A glazed door of about 3.3 kg stands and turns on this piece at its lower corner. Heights are from the cabinet's sill: the door's acetal plug ends 2 mm above it, with a 6.2 mm bore 36 mm deep in which the piece must stay fast; below is a nylon bush with a 6.15 mm bore, whose 11 mm flange rises 0.6 mm and which is held by a 2 mm steel lug lying 0.8 to 2.8 mm under the sill's surface. The door is set in by hand while leaning 2 degrees, a door forced against its stop adds 450 N sideways, kitchens are damp, and the works needs 40,000 a year.

The door's height depends on what fills the space between bush and plug, so the pin has a collar 1.4 mm high, from 0.6 to 2 mm above the sill. At 9 mm diameter it spreads 33 N over the bush's flange at little more than 1 MPa.

Below the collar, 7 mm of 6 mm shank enters the bush. The last 3 mm taper to 3.5 mm, to find the bore with the door leaning. The 4 mm at full diameter reach past the lug's far side, 3.4 mm down. Sideways, 450 N acts 3.8 mm from the plug and bends the pin at about 81 MPa, counted on 6 mm.

Above the collar a 6.35 mm knurl, 12.6 mm long, is pressed into the plug's 6.2 mm bore. A 6.25 mm knurl, with a bite of 0.05 mm, would be too small to keep every pin fast: the moulded bore can vary by 0.05 mm either way and the knurl by as much, so a loose pair would be 0.05 mm apart and the pin could drop out when the door is lifted off. At 6.35 mm the bite is 0.15 mm, of which the loosest pair keeps 0.05 mm.

A stepped round piece like this is cold headed from C10C wire without waste, then knurled and zinc plated against damp.

The part in FreeCAD (millimetres):

```python
"""Lower pin, upright as in the cabinet; z = 0 is the collar's underside, 0.6 mm above the sill."""

import FreeCAD as App
import Part
from FreeCAD import Vector

GAP = 3
PIN = 6
PIN_COLLAR = 9
PIN_TIP = 3.5
PIN_LEAD = 3
BUSH_HEAD = 0.6
KNURL, KNURL_L, PIN_FOOT = 6.35, 14, 7  # knurl's diameter; pin's reach above and below the collar's underside
PLUG_FLANGE = 1
COLLAR_H = GAP - PLUG_FLANGE - BUSH_HEAD
LOWER_PIN = [(0, -PIN_FOOT), (PIN_TIP / 2, -PIN_FOOT), (PIN / 2, PIN_LEAD - PIN_FOOT), (PIN / 2, 0), (PIN_COLLAR / 2, 0), (PIN_COLLAR / 2, COLLAR_H),
             (KNURL / 2, COLLAR_H), (KNURL / 2, KNURL_L - 1), (KNURL / 2 - 0.5, KNURL_L), (0, KNURL_L)]

profile = Part.makePolygon([Vector(x, 0, z) for x, z in LOWER_PIN + LOWER_PIN[:1]])
pin = Part.Face(profile).revolve(Vector(0, 0, 0), Vector(0, 0, 1), 360)

result = pin
Part.show(result)
```
